- Drives a propeller's gear from a small coreless motor in a toy.
- Heights are from the motor's front face. Its shaft is 1.0 mm across and ends at 5.0, with a 0.1 chamfer. A bearing boss, 2.5 across, stands up to 0.5.
- Mating wheel: 28 teeth, module 0.3, 20°, shift −0.4, tip radius 4.42. Its axis is 5.4 away, its teeth lie from 2.1 to 4.1, and it can rise by 0.3. It's thinned for backlash already.
- Ratio wanted: 3.5 to 1.
- Torque 1.95 mN·m with the motor blocked; about 44,000 rpm at full throttle.
- The motor stands no more than 60 N of push on its shaft.
- Children can touch it, so no leaded metal. Quiet running counts.
- 400,000 a year, fitted on a hand press without a depth gauge.

A ratio of 3.5 against 28 teeth gives 8 teeth, and a shift of +0.4 matches the wheel and thickens their roots. Blocked, the tooth force is 1.95 / 1.2 = 1.6 N. At the tip of a 0.7 mm tooth, 0.45 mm thick at its root, that makes about 17 MPa over the wheel's 2 mm face. PA6 takes it, runs quietly and contains no lead.

The limit on push decides the bore. It guides the shaft loosely at first, then grips at 0.95 mm over the last 2.4 mm, for 40 to 50 N. That friction at 0.5 mm radius holds at least 20 mN·m. Under the tooth roots about 0.4 mm of wall remains.

The piece is 4.2 mm high, so a flat anvil that pushes it flush with the shaft's end sets its height. The teeth run from 1.7 to 5.0 and cover the wheel even when it rises. A 3.4 mm collar below ties the tooth ends together.

CAD program (build123d, mm):

```python
"""Pinion. Its foot is at z = 0, which is 0.8 above the motor's front face. A flat anvil pushes it on until it meets the end of the motor's shaft."""

import math
from build123d import *

CENTRES = 5.4  # from the rotor axis in to the motor axis
MOTOR_SHAFT = 1.0
MODULE = 0.3
PRESSURE_ANGLE = 20
SHIFT = 0.4
TIP_ROOM = 0.08
GEAR_TIP = 4.42
PINION_TEETH, PINION_TIP, PINION_FACE, PINION_COLLAR = 8, 1.6, 3.3, 0.9
HAND_PRESS, HAND_GRIP = 0.05, 2.4  # how tight and how long the pinion grips: 40 to 50 N push it on
ON_FLOOR = (Align.CENTER, Align.CENTER, Align.MIN)


def turned(profile, at=Location()):
    """A body of revolution about Z, from (radius, z) points."""
    with BuildPart() as body:
        with BuildSketch(Plane.XZ):
            Polygon(*profile, align=None)
        revolve(axis=Axis.Z)
    return at * body.solid()


def gear_outline(teeth, shift, tip, root, thinning=0.0):
    """Involute teeth, the first on +X; under the base circle their flanks are radial."""
    angle = math.radians(PRESSURE_ANGLE)
    pitch = MODULE * teeth / 2
    base = pitch * math.cos(angle)
    thick = MODULE * (math.pi / 2 + 2 * shift * math.tan(angle)) - thinning

    def flank(radius, side, tooth):
        roll = math.acos(min(base / radius, 1))
        turn = 2 * math.pi * tooth / teeth + side * (thick / (2 * pitch) + math.tan(angle) - angle - math.tan(roll) + roll)
        return radius * math.cos(turn), radius * math.sin(turn)

    with BuildSketch() as outline:
        with BuildLine():
            for tooth in range(teeth):
                for side in (-1, 1):
                    Line(flank(root, side, tooth), flank(base, side, tooth))
                    Spline(*[flank(base + (tip - base) * (k / 4) ** 2, side, tooth) for k in range(5)])
                Line(flank(tip, -1, tooth), flank(tip, 1, tooth))
                Line(flank(root, 1, tooth), flank(root, -1, tooth + 1))
        make_face()
    return outline.face()


def hand_bore(d, reach, deep):
    """A bore from z = 0 up for a plain shaft of d whose full diameter ends at reach. It guides the shaft, and grips only its last HAND_GRIP."""
    guide, grip = d / 2 + 0.01, (d - HAND_PRESS) / 2
    return turned([(0, 0), (guide + 0.12, 0), (guide, 0.3), (guide, reach - HAND_GRIP - 0.2), (grip, reach - HAND_GRIP), (grip, deep), (0, deep)])


high = PINION_COLLAR + PINION_FACE
with BuildPart() as pinion:
    extrude(gear_outline(PINION_TEETH, SHIFT, PINION_TIP, CENTRES - GEAR_TIP - TIP_ROOM), amount=high, dir=(0, 0, 1))
    Cylinder(PINION_TIP + 0.1, PINION_COLLAR, align=ON_FLOOR)
    add(hand_bore(MOTOR_SHAFT, high - 0.1, high), mode=Mode.SUBTRACT)

result = pinion.part
```
